Carries a magnetic encoder ring on the motor shaft of a robot's wrist joint. Datum: the shaft's end face, upward being away from the motor.
- Shaft: 24 mm, with a flat 0.7 mm deep on one side. It is hollow, 21 mm inside at its end. It turns at up to 3,200 rpm.
- A fixed brake lies below, its top at −4.3 mm.
- Motor's ring: 46 mm outside, 36 inside, 4 mm high. It must sit from 1.1 to 5.1 mm, where its read head finds it.
- A second ring, 32 mm across, turns separately inside the first at the same height.
- It must come off with hand tools, so that the joint can be opened.
- No load but its own inertia. Clean and dry.
- 150 a year.

Running true matters most here, since any wobble shows up as an angle error. I turn the hub from 6061 bar in two clampings. Aluminium is light and doesn't disturb the magnetic ring.

The bore is 24.02 mm, a close sliding fit on the shaft. A lip 0.7 mm thick rests on the shaft's end and sets the height without measuring. The ring sits on a shoulder 1.1 mm above that end. A 2 mm high spigot centres it, with 0.05 mm on the diameter for adhesive.

Inside the spigot a 33.4 mm recess leaves 0.7 mm all round the second ring and 0.4 mm under it. The hub's foot stays 0.4 mm above the brake.

One M3 set screw holds the hub. It bears on the round side of the shaft, opposite the flat, and a hex key releases it.

CAD program (build123d, mm):

```python
"""Small encoder hub. The shaft's end face lies at z = 103.3, and z points away from the motor."""

from types import SimpleNamespace
from build123d import *

CUT = Mode.SUBTRACT
DOWN = (Align.CENTER, Align.CENTER, Align.MAX)
X = Vector(1, 0, 0)
Z = Vector(0, 0, 1)
TIGHT = 0.02
BOND = 0.05


def spot(point, out=Z):
    """A place on a face whose z points out of the material."""
    return Plane(origin=Vector(point), z_dir=Vector(out)).location


def drill(places, d, depth):
    with Locations(*places):
        Cylinder(d / 2, depth, align=DOWN, mode=CUT)


def turned(section, mode=Mode.ADD):
    """Revolves a half section of (radius, z) corners about z."""
    with BuildSketch(Plane.XZ) as sketch:
        Polygon(*section, align=None)
    revolve(sketch.sketch, Axis.Z, mode=mode)


M3_TERMINAL = SimpleNamespace(name="M3", m=3, body=7, pins=(5.87, 2), hole=3.2, amps=50, ring=(6, 0.8), barrel=(4.2, 5), straight=7.5, angled=9.5, wire=2.5)  # Wuerth REDCUBE 74650073 and its ring lugs
SMALL = SimpleNamespace(name="Small", stator=(60, 43, 15), winding=4.5, rim=1.8, stator_z=58, rotor_bore=33, web=52, bearing=(25, 37, 7), front_z=45, boss=0, rear_boss=42.5, seal=(25, 33, 4), seal_z=40,
                        tip_seal=(15, 21, 3), pilot=26, shaft_bore=17, nose=24, nose_z=28, flat=0.7, clip=(22.9, 1.3, 1.2, 3.2), rear_z=76.5, flange=(77, 79, 87), flange_pcd=69, flange_m=3,
                        brake=(56, 12), brake_pcd=49, brake_m=2.5, brake_screw=16, post_pcd=64, post=25, board=74, rings=(46, 36, 32), tube=(15, 13), tube_bearing=(15, 21, 4), slot=(33, 16, 44, 86),
                        terminal=M3_TERMINAL, bus=(27, 8.6, 29), motor=(3.5, 26.3, 0), signals=(16, 23, 26), rises=(35.5, 36.8, 35.5), notches=((32.3, 14), (34.3, 10.5)), bridge_y=20.3,
                        wires=(3.2, 3, 1.8), torque=0.7, amps=7.5, peak_amps=16, holds=0.8)
READ_HEAD = (10, 8, 3)
READ_GAP = 0.6
RING_H = 4
NOSE_TIP = 4.5
SHAFT_TAIL = 4.3
MATCH = 0.006  # the shaft is so much under 24 mm


def board_z(m):
    return m.flange[2] + m.post


def brake_top(m):
    return m.flange[2] + m.brake[1]


def ring_zs(m):
    """Underside and top of both encoder rings. Their read heads hang above them from a circuit board."""
    top = board_z(m) - READ_HEAD[2] - READ_GAP
    return top - RING_H, top


def shaft_ends(m):
    return m.nose_z - NOSE_TIP, brake_top(m) + SHAFT_TAIL


def hub_screw(m):
    """Opposite the shaft's flat."""
    return spot((MATCH / 2 - m.nose / 2 - 8, 0, shaft_ends(m)[1] - 1.6), -X)


m = SMALL

bore, end, low, c = (m.nose + TIGHT) / 2, shaft_ends(m)[1], ring_zs(m)[0], 0.3
foot, lip, rim, spigot, room = brake_top(m) + 0.4, end + 0.7, m.rings[1] / 2 + 2.5, (m.rings[1] - BOND) / 2, m.rings[2] / 2 + 0.7
with BuildPart() as part:
    turned([(bore + c, foot), (rim, foot), (rim, low), (spigot, low), (spigot, low + 2 - c), (spigot - c, low + 2), (room, low + 2), (room, lip), (bore - 1.2, lip), (bore - 1.2, end), (bore, end), (bore, foot + c)])
    drill([hub_screw(m) * Pos(0, 0, 2)], 3, 10.4)

result = part.part
```
